Three of these hold a brake's fixed plate at the right distance from its magnet body and guide the moving armature between them. Between plate and body lie a 3.2 mm friction disc, the 6.2 mm armature and an air gap that should be 0.15 mm when the brake is on.

They stand at 36.5 mm radius. The armature slides on them through 6 mm reamed holes, and an M3 screw runs through each into the body. Under the hardest grip, plate and armature each pass 7.4 N m to the three together. Turning play here should stay below 12 minutes of arc. The number is 30,000 a year.

The length sets the air gap, so it is the size that matters: 3.2 + 6.2 + 0.15 = 9.55 mm, faced to within 0.02 mm. A plain tube turned from free-cutting bar gives this cheaply.

The outside is 5.9 mm. The 0.1 mm of play in the armature's hole lets it slide, and at 36.5 mm radius it costs 9 minutes. The bore is 3.2 mm for the M3 screw, which leaves 1.35 mm of wall.

Plate and armature each push a spacer sideways with 7.4 / 0.0365 / 3 = 68 N. Taken as a cantilever from the body, the tube sees about 870 N mm / 18.4 mm³ = 47 MPa, which is low for this steel. Small chamfers at both ends help the armature over it.

The part in CadQuery (millimetres):

```python
"""Brake spacer."""

import cadquery as cq

AIR_GAP = 0.15  # 0.10 to 0.20 when new; at 130 C and 21.6 V the coil lifts the armature over 0.31
ARMATURE_THICK = 6.2
DISC_THICK = 3.2
SPACER_PLAY = 0.1
SPACER_HOLE, SPACER_BORE = 6, 3.2
SPACER_D, SPACER_LENGTH = SPACER_HOLE - SPACER_PLAY, DISC_THICK + ARMATURE_THICK + AIR_GAP

edge = 0.2
spacer = (
    cq.Workplane("XY")
    .circle(SPACER_D / 2)
    .extrude(SPACER_LENGTH)
    .faces("<Z or >Z")
    .edges()
    .chamfer(edge)
    .cut(cq.Workplane("XY").circle(SPACER_BORE / 2).extrude(SPACER_LENGTH))
)

result = spacer
```
